- Closes the way to the electronics housing in the back of a flooded underwater vehicle, flush with the shell round it.
- Datum: x to the side, y backward, z up. The shell's opening runs, each side, through (x, z) = (49, 97), (73, 126), (73, 234), (59, 248), (59, 327).
- The hull's surface is given: a hump, highest at y = 159 at (0, 237), about y = 80 at the sides where the opening is widest.
- Four seats on the housing's straps, 13 across, face backward at y = 132, at (±20, 160) and (±20, 221). They can take M4 threads.
- A foam float, its top face at y = 154 round (0, 195), must come off with the hatch. It lifts by a few newtons.
- Air must not stay trapped under the hump when the vehicle lies face down in the water. Salt water, hand loads, no pressure.
- Two thruster ducts, 78 across, stand upright behind the hull round (x, y) = (±95, 122), from z = 175 to 225. They reach in to x = ±56, over the opening, and can be unscrewed.
- 60 a year; opened for service only.

The lid has to follow a hump and also reach down to four seats, some 25 mm below its skin. A piece cut from formed sheet would have no such feet, so I sinter it in PA12, with the bosses in one piece and no tool for 60 a year.

The skin is 2.5 mm thick and stops 0.8 mm short of the opening all round. Four 13 mm bosses stand on the seats at y = 132. The M4 heads sit 4 mm above them, at the bottom of 8 mm wells, so nothing stands out of the hull and the screws stay short. The thruster ducts overlap the lid by 16 mm on each side, so for service they are unscrewed first, and the hatch then lifts off backward.

A pad of 24 x 36 mm reaches in to y = 154, where the float is bonded on; its lift is small enough for that. A 10 mm hole at the crown, (0, 237), lets the air out when the vehicle lies face down.

CAD program (FreeCAD, mm):

```python
"""Hatch. Lies flush in the back shell; with it off, the pressure housing lifts out"""

import math
import FreeCAD as App
import Part
from FreeCAD import Vector

SIDES = (1, -1)
CLEAR = {2.2: 2.6, 2.9: 3.3, 3: 3.4, 3.9: 4.5, 4: 4.5, 5: 5.5, 8: 9, 10: 10.2}  # clearance holes
WELL = {2.2: 5, 2.9: 6.4, 3: 6.4, 3.9: 8.5, 4: 8}  # room for head and driver
FRAME_T = 12
SEAM = FRAME_T / 2
RIM = [(0, 407), (23, 400), (45, 386), (64, 367), (81, 344), (105, 321), (134, 302), (157, 277), (169, 245), (172, 212), (164, 185),
       (144, 167), (120, 151), (101, 130), (89, 105), (69, 86), (39, 74), (0, 70)]  # top lobe, shoulder, cheek and chin
CROWN_Z = 237  # both domes are centred here
OVAL = (158, 169)  # half axes of the oval that the rim eases into toward the crown
SKIRT, DRAFT = 10, 4  # a straight, drafted skirt stands on the frame
DECK_DEPTH, DECK_FULL = 68, (2.1, 2.8, 4.6)  # back shell, fullness toward top, flanks and chin
KEEL_RISE, KEEL_WIDTH, KEEL_TOP = 85, (24, 84), (296, 380)  # hump over the pressure housing
WALL = {-1: 3.25, 1: 2.53}  # of the formed shells, front and back; the sintered hatch is as thick as the back one
MERIDIANS, RINGS, POLE = 96, 34, 0.025
BACK_VENT_D = 10  # at the crown of the hatch
HATCH = [(48, 98, 14), (72, 126, 14), (72, 234, 6), (58, 248, 6), (58, 326, 8)]  # over the pressure housing
HATCH_SEAT, HATCH_SCREW_X, BOSS_D = 132, 20, 13  # it is screwed to bosses on the housing's straps
PLATE_T = 4
SADDLE_Z = (160, 221)
HATCH_FLOAT_Y = (124, 128, 132, 136, 140, 143, 146, 148, 150, 154)
HATCH_PAD = (195, 24, 36)


def outline(*corners):
    """A face in (x, z) through corners, with their radii."""
    points = [Vector(x, 0, z) for x, z, r in corners]
    arcs = []
    for i, (x, z, r) in enumerate(corners):
        p = points[i]
        a = (points[i - 1] - p).normalize()
        b = (points[(i + 1) % len(points)] - p).normalize()
        half = a.getAngle(b) / 2
        reach = r / math.tan(half)
        middle = p + (a + b).normalize() * (r / math.sin(half) - r)
        arcs.append((p + a * reach, middle, p + b * reach))
    edges = []
    for i, arc in enumerate(arcs):
        edges.append(Part.LineSegment(arcs[i - 1][2], arc[0]).toShape())
        edges.append(Part.Arc(*arc).toShape())
    return Part.Face(Part.Wire(edges))


def both_sides(half):
    """A closed outline from its right half; points on the centre line stand once."""
    return [*half, *((-x, *rest) for x, *rest in reversed(half) if x)]


def prism(face, y0, y1):
    """Extrudes a face in (x, z) from y0 to y1."""
    return face.translated(Vector(0, y0, 0)).extrude(Vector(0, y1 - y0, 0))


def rod(x, z, d, y0, y1):
    """A cylinder along y."""
    return Part.makeCylinder(d / 2, y1 - y0, Vector(x, y0, z), Vector(0, 1, 0))


def ease(v, start, end):
    """0 at start, 1 at end, without a kink."""
    t = min(max((v - start) / (end - start), 0), 1)
    return t * t * (3 - 2 * t)


def rim_curve():
    """A cubic spline through the rim, level and of unit speed at its ends."""
    points = [Vector(x, 0, z) for x, z in [*both_sides(RIM), RIM[0]]]
    spans = [(b - a).Length for a, b in zip(points, points[1:])]
    slopes = [Vector(1, 0, 0) for p in points]
    for sweep in range(60):  # settles to continuous curvature
        for i in range(1, len(points) - 1):
            h0, h1 = spans[i - 1], spans[i]
            pull = (points[i] - points[i - 1]) * (3 * h1 / h0) + (points[i + 1] - points[i]) * (3 * h0 / h1)
            slopes[i] = (pull - slopes[i - 1] * h1 - slopes[i + 1] * h0) * (1 / (2 * (h0 + h1)))
    poles, knots = [points[0]], [0.0]
    for i, h in enumerate(spans):
        poles += [points[i] + slopes[i] * (h / 3), points[i + 1] - slopes[i + 1] * (h / 3)]
        knots.append(knots[-1] + h)
    poles.append(points[-1])
    curve = Part.BSplineCurve()
    curve.buildFromPolesMultsKnots(poles, [4] + [2] * (len(knots) - 2) + [4], knots, False, 3)
    return curve.toShape()


def back_height(x, z, s, up):
    """Over the skirt, at s of the way from crown to rim."""
    full = DECK_FULL[1] + (DECK_FULL[0 if up > 0 else 2] - DECK_FULL[1]) * up * up
    keel = KEEL_RISE * ease(abs(x), *KEEL_WIDTH[::-1]) * ease(z, *KEEL_TOP[::-1])
    return (DECK_DEPTH - SKIRT + keel) * (1 - s ** full) ** (1 / full)


def skin_net(inset=0.0):
    """Rings of points on the back skin, or inset from it, from the seam to the crown."""
    if inset:
        net, rings = skin_net(), []
        for i, ring in enumerate(net):
            inward = [b - a for a, b in zip(net[max(i - 1, 0)], net[min(i + 1, len(net) - 1)])]
            rings.append([p - (ring[(k + 1) % MERIDIANS] - ring[k - 1]).cross(inward[k]).normalize() * inset for k, p in enumerate(ring)])
        return rings
    crown, curve, net = Vector(0, 0, CROWN_Z), rim_curve(), []
    places = [curve.getParameterByLength(curve.Length * k / MERIDIANS) for k in range(MERIDIANS)]
    rim = [curve.valueAt(u) for u in places]
    normals = [curve.tangentAt(u).cross(Vector(0, 1, 0)) for u in places]
    steps = [(1, h) for h in (0, SKIRT / 3, 2 * SKIRT / 3)] + [(1 - (1 - POLE) * (i / RINGS) ** 2.4 * (2.1 - 1.1 * i / RINGS), None) for i in range(RINGS + 1)]
    for s, level in steps:
        ring = []
        for point, normal in zip(rim, normals):
            way, reach = (point - crown).normalize(), (point - crown).Length
            oval = 1 / math.hypot(way.x / OVAL[0], way.z / OVAL[1])
            p = crown + way * (s * (oval + (reach - oval) * s ** 1.5))
            h = SKIRT + back_height(p.x, p.z, s, way.z) if level is None else level
            ring.append(p - normal * (h * s ** 3 * math.tan(math.radians(DRAFT))) + Vector(0, SEAM + h, 0))
        net.append(ring)
    return net


def skin(inset=0.0):
    """The solid under a skin."""
    rings = skin_net(inset)
    for end, level in ((0, SEAM), (-1, sum(p.y for p in rings[-1]) / MERIDIANS)):
        rings[end] = [Vector(p.x, level, p.z) for p in rings[end]]
    wires = []
    for ring in rings:
        curve = Part.BSplineCurve()
        curve.interpolate(Points=ring, PeriodicFlag=True, Parameters=[float(k) for k in range(MERIDIANS + 1)])
        wires.append(Part.Wire([curve.toShape()]))
    return Part.makeLoft(wires, True, False, False, 8)


def hatch_screws():
    return [(side * HATCH_SCREW_X, z) for z in SADDLE_Z for side in SIDES]


hatch = skin().cut(skin(WALL[1]))
hatch = hatch.common(prism(outline(*both_sides(HATCH)), 0, 200))

inside = SEAM + DECK_DEPTH + KEEL_RISE - WALL[1] + 0.4
bosses = [rod(x, z, BOSS_D, HATCH_SEAT, inside) for x, z in hatch_screws()]
pad_z, pad_width, pad_height = HATCH_PAD
low, high = pad_z - pad_height / 2, pad_z + pad_height / 2
pad = prism(outline(*both_sides([(pad_width / 2, low, 4), (pad_width / 2, high, 4)])), HATCH_FLOAT_Y[-1], inside)
hatch = hatch.fuse(bosses + [pad])

seat = HATCH_SEAT + PLATE_T
holes = [rod(0, CROWN_Z, BACK_VENT_D, 0, 200)]
for x, z in hatch_screws():
    holes.append(rod(x, z, CLEAR[4], HATCH_SEAT, seat))
    holes.append(rod(x, z, WELL[4], seat, seat + 30))
hatch = hatch.cut(holes)

result = hatch
Part.show(result)
```
